Each arm of our cargo drone is a tube of 72 mm bore with three cables inside. Spray that gets in at the outer end must not reach the hub's electronics, so we need the tube closed near its inner end.

Seen from the hub and measured from the tube's axis, two supply leads of 8.5 mm run 14 mm left and right. A 4 mm signal cable runs 8 mm right and 13 mm up. A 6 mm bolt crosses the tube upright through the axis, 4 mm inboard of the closure, and the cables must be held off it. Outboard there is room to spare. The cables already carry a 36 x 18 mm plug at one end and a fixed controller at the other when the closure goes in. No load but the cables' own weight. 400 a year.

The cables cannot be threaded through, because both ends are already occupied. So the seal is a flat disc with a slit from each hole to the rim, and the cables are laid in sideways.

EPDM rubber stands water and weather, and 4 mm sheet is stiff enough to hold three cables. The disc is 73 mm across for the 72 mm bore. Pressing it in takes π x 1 = 3.1 mm out of its circumference. Farther in it takes less: at the holes' outer edges, about 18 mm from the axis, only 3.1 x 18 / 36.5 = 1.5 mm. Three slits of 0.8 mm, 2.4 mm together, would shut at the rim but stay about 0.3 mm open beside the cables, and could let spray through. Each slit is therefore 0.2 mm wide, the width of a single laser cut: the three need only 0.6 mm, and the tube squeezes them shut along their whole length.

The holes match the cables, 8.5 and 4 mm, at the given places. That leaves 3 mm between the signal cable and the cross bolt. Laser cutting makes outline, holes and slits in one pass, with no tool to pay for at 400 a year.

CAD program (CadQuery, mm):

```python
"""Loom seal. Seen from the hub, x points left and y up; z points outboard from the inboard face."""

import math
import cadquery as cq

ARM_D = 75
ARM_WALL = 1.5
LEAD_Y = 14
ARM_LEAD = 8.5
SIGNAL_D = 4
SIGNAL_AT = (-8, 13)
SEAL_D = ARM_D - 2 * ARM_WALL + 1
SEAL_T = 4
SEAL_SLIT = 0.2  # a single laser cut, which the press fit shuts from the rim to the cable


def polar(r, angle):
    """The point r along a ray at that angle."""
    a = math.radians(angle)
    return (r * math.cos(a), r * math.sin(a))


SEAL_HOLES = [(ARM_LEAD, (pole * LEAD_Y, 0)) for pole in (-1, 1)] + [(SIGNAL_D, SIGNAL_AT)]
SEAL_SLITS = [(at, math.degrees(math.atan2(at[1], at[0]))) for _, at in SEAL_HOLES]

# a bung beyond the cross bolt: it keeps spray in the arm out of the hub, and carries the three cables, which are laid in through slits from the rim
seal = cq.Workplane("XY").circle(SEAL_D / 2).extrude(SEAL_T)
for d, at in SEAL_HOLES:
    seal = seal.cut(cq.Workplane("XY").center(*at).circle(d / 2).extrude(SEAL_T))
for start, angle in SEAL_SLITS:
    end = polar(SEAL_D / 2 + 1, angle)
    middle = ((start[0] + end[0]) / 2, (start[1] + end[1]) / 2)
    slit = (
        cq.Workplane("XY")
        .center(*middle)
        .slot2D(math.dist(start, end) + SEAL_SLIT, SEAL_SLIT, angle)
        .extrude(SEAL_T)
    )
    seal = seal.cut(slit)

result = seal
```
